Eight of these go into each drone, 800 a year. Each carries one motor out from a folding joint.

Take the joint's fork centre as zero. The inner socket holds the part from its seat at 40 mm to its mouth at 105 mm. The motor's axis is at 405.9 mm; the motor mount holds the part from 89 to 56 mm short of that axis. Both neighbours are 30 mm round outside and will be bored to suit, but need about 2 mm of wall. An M4 key screw enters from below at 49 mm, and an M3 one 61 mm short of the motor's axis.

Worst load: 120 N upward at the motor. A 6.5 mm supply lead and a 2.5 mm signal lead pass through, with some slack laid in waves. The part sees rain, dust and rough handling.

Bending peaks where the part leaves the socket: 120 N x (405.9 − 105) mm = 36 N m. The leads need a hollow section with room to wander, and the 30 mm sockets limit the outside to about 26 mm.

A 25.4 x 0.9 mm tube of 7075-T6 fills that room. Its section modulus is 410 mm³, so the stress is 88 MPa. The tip rises about 3 mm under the proof load, counting the tube alone. The 23.6 mm bore leaves space for the slack.

Length runs from seat to seat: 405.9 − 56 − 40 = 309.9 mm. One 4.2 mm hole lies 9 mm from the inner end, and one 3.2 mm hole 5 mm from the outer end. Both go through the lower wall only and sit inside the sockets near the tube's ends, away from the bending peak. They also fix the motor upright. The tube needs only sawing, drilling and deburring, so that no edge cuts the leads, and then black anodising against the rain.

The model, in CadQuery:

```python
"""Arm tube. z runs outward from its inner end, which lies 40 mm from the fork's centre; +x points down on the drone."""

import math
import cadquery as cq


def sin(angle):
    return math.sin(math.radians(angle))


def cos(angle):
    return math.cos(math.radians(angle))


KEY_PLAY = 0.2  # a key screw's tip in a tube's wall
MOTOR_CIRCLE = 1500
CORNER = MOTOR_CIRCLE / 2 * sin(22.5)  # x and y of a fork's centre
REACH = MOTOR_CIRCLE / 2 * cos(22.5) - CORNER  # from there to a motor
SOCKET_SEAT = 40
SOCKET_KEY_U = 49
ARM_D, ARM_WALL = 25.4, 0.9
MOUNT_SEAT = -56
MOUNT_KEY = (-61, 0)
ARM_L, ARM_KEYS = REACH + MOUNT_SEAT - SOCKET_SEAT, [(SOCKET_KEY_U - SOCKET_SEAT, 4), (REACH + MOUNT_KEY[0] - SOCKET_SEAT, 3)]

part = cq.Workplane("XY").circle(ARM_D / 2).circle(ARM_D / 2 - ARM_WALL).extrude(ARM_L)
for z, size in ARM_KEYS:
    part = part.cut(cq.Workplane("YZ").center(0, z).circle((size + KEY_PLAY) / 2).extrude(ARM_D / 2))

result = part
```
